Inside two joints of a robot arm, a bracket holds the reference switch over a hollow gear and guides the cables that rise on the axis; with two in each robot, that makes 400 a year. Taking the joint axis at the housing's flat face as datum, the housing offers M5 threads at (93, 78) and (105, 88), and a gear case covers the same face within 70 mm of (112.5, 0). The M8 x 1 switch, 70 mm long, stands parallel to the axis at (41.8, 49.8), its tip 43 mm inside the face and 1 mm from the passing target; M4 cable pillars stand at (-18, 20) and, in one of the joints, also at (15, 51). Only the switch's 22 g and light cable pull load it, in a dry indoor space.

Everything this bracket holds stands square to one face, so a flat plate will do. I laser-cut it from 5 mm mild steel, without a bend, then tap it and plate it with zinc.

The thickness gives the M8 x 1 switch five turns of thread, so the switch can be screwed in or out to set its 1 mm gap.

The outline starts at the two housing screws, passes just over 1 mm outside the gear case's 70 mm radius and widens round the switch. It ends in a finger beside the axis. This keeps the middle open for the cables.

Both pillar threads are in every plate, although one joint uses only the first. One piece then serves both joints. The screw holes are 5.5 mm, and the corners have a 2 mm radius.

CAD program (CadQuery, mm):

```python
"""Switch bracket. The origin is on the joint axis, with Z into the housing: the face at Z = 5 lies on the housing, so the brief's datum is at (0, 0, 5)."""

import math
import cadquery as cq


def polar(radius, angle, centre=(0, 0)):
    return centre[0] + radius * math.cos(math.radians(angle)), centre[1] + radius * math.sin(math.radians(angle))


SWITCH_RADIUS = 65
SWITCH_ANGLE = 50
BRACKET_SCREWS, BRACKET_POSTS, BRACKET_THICK = [(93, 78), (105, 88)], [(-18, 20), (15, 51)], 5
BRACKET = [(100, 71), (114, 82), (110, 97), (96, 94), (84, 85), (38, 64), (-8, 52), (-24, 34), (-24, 16), (-12, 16), (-10, 30), (10, 42), (50, 42), (78, 64)]

bracket = cq.Workplane("XY").polyline(BRACKET).close().extrude(BRACKET_THICK).edges("|Z").fillet(2)

result = (
    bracket.faces(">Z").workplane(origin=(0, 0, 0))
    .pushPoints(BRACKET_SCREWS).hole(5.5)
    .pushPoints([polar(SWITCH_RADIUS, SWITCH_ANGLE)]).hole(8)
    .pushPoints(BRACKET_POSTS).hole(4)
)
```
